- Job: hold a robot's pedestal to a workshop floor.
- Above it stands a 100 mm square steel tube with 5 mm walls, 650 mm long and centred.
- Below it is concrete. The site supplies four M12 anchors and needs room for a socket wrench.
- The arm with its pedestal and payload weighs about 75 kg. It tilts the pedestal with 284 N m at rest and up to about 1,520 N m when moving, in any direction. The moving load is the shoulder joint's peak of 550 N m and the sideways push that goes with it, 1.06 m above the floor. With the arm folded upright, its mass swings about 0.6 m from that joint: 550 + 550 / 0.6 x 1.06 = 1,520 N m.
- At most 400 x 400 mm of floor may be taken.
- The finished pedestal is coated and hosed down.
- 200 a year.

Weight alone can't hold the arm. Even a plate that fills the permitted 400 mm gives 75 x 9.81 x 0.2 = 147 N m against 284 N m, so the anchors do the work and the plate can be smaller.

- It is 320 mm square with four 14 mm holes on 270 mm. Tipping about one edge pulls each of two anchors with 1,520 / 0.295 / 2 = 2.6 kN.
- The anchors stand 85 mm from the tube's faces, which leaves room for a wrench.
- In 12 mm steel, that pull bends the plate at the tube with 5,150 N x 85 mm over 7,680 mm³, or 57 MPa, against a yield of 235 MPa. The thickness keeps it stiff and takes the weld heat.
- S235 is cheap and welds well to the tube. Laser cutting makes the outline and all holes in one step, with no machining.
- A 20 mm hole in the middle opens into the tube, so that wash water can drain before coating.

The model, in build123d:

```python
"""Floor plate."""

from build123d import *

PLATE_T = 12
PLATE_CORNER = 6
FLOOR_PLATE, ANCHOR_PITCH, ANCHOR_HOLE, VENT_HOLE = 320, 270, 14, 20  # M12 anchors
side = FLOOR_PLATE
pitch = ANCHOR_PITCH
hole = ANCHOR_HOLE

with BuildPart() as plate:
    with BuildSketch():
        RectangleRounded(side, side, PLATE_CORNER)
        Circle(VENT_HOLE / 2, mode=Mode.SUBTRACT)
        with GridLocations(pitch, pitch, 2, 2):
            Circle(hole / 2, mode=Mode.SUBTRACT)
    extrude(amount=PLATE_T)

result = plate.part
```
